Each track arm of a stair-climbing chair swings round a fixed aluminium housing. Something must keep its aluminium side plate from rubbing there.

Datum: the plate's chassis-side face on the pivot's axis; outward is positive.

- Housing: 93.8 mm journal from −2.5 to +7 mm, with a 100 mm shoulder at −2.5 mm.
- Plate: 100 mm bore, 6 mm thick.
- The part must stay in place without screws, and must not fix the arm lengthwise, since another bearing does that.
- Swing: 105° in all, at 22° a second, with long rests.
- Radial load: up to 1,150 N.
- Room: a fixed flange begins at −10 mm.
- No lubrication; dry and indoors.
- Four a year.

Slow swings without grease suit a plain plastic bearing. Acetal runs dry on aluminium and turns cleanly, so I turn the bush from acetal tube and part it off.

It is 8 mm long and bored to 94 mm, which gives 0.2 mm of play on the journal. Only the 6 mm inside the plate carry the load, so the pressure is 1,150 / (94 × 6) = 2.0 MPa, low for acetal. The sliding speed is only 0.38 rad/s × 47 mm = 18 mm/s.

The body is 99.92 mm across, so it slips into the plate's bore by hand. A flange, 106 mm across and 2 mm thick, lies in the 2.5 mm between shoulder and plate. Caught there, the bush cannot walk out and needs no screws. The remaining 0.5 mm lets the arm float, as its lengthwise position is set elsewhere.

The part in CadQuery (millimetres):

```python
"""Pivot bush. Floats between the housing and the inner plate, with its flange caught between them"""

import cadquery as cq

LEAD_IN = 0.5
SLIP = 0.04
INNER_PLATE_T = 6
HOUSING_D = 94
BUSH_D = 100
BUSH_FLANGE_D = 106
BUSH_FLANGE_T = 2

bore_r = HOUSING_D / 2
bush_r = BUSH_D / 2 - SLIP
flange_r = BUSH_FLANGE_D / 2

result = (
    cq.Workplane("XZ")
    .polyline([
        (bore_r, LEAD_IN - BUSH_FLANGE_T),
        (bore_r + LEAD_IN, -BUSH_FLANGE_T),
        (flange_r, -BUSH_FLANGE_T),
        (flange_r, 0),
        (bush_r, 0),
        (bush_r, INNER_PLATE_T - LEAD_IN),
        (bush_r - LEAD_IN, INNER_PLATE_T),
        (bore_r, INNER_PLATE_T),
    ])
    .close()
    .revolve(360, (0, 0, 0), (0, 1, 0))
)
```
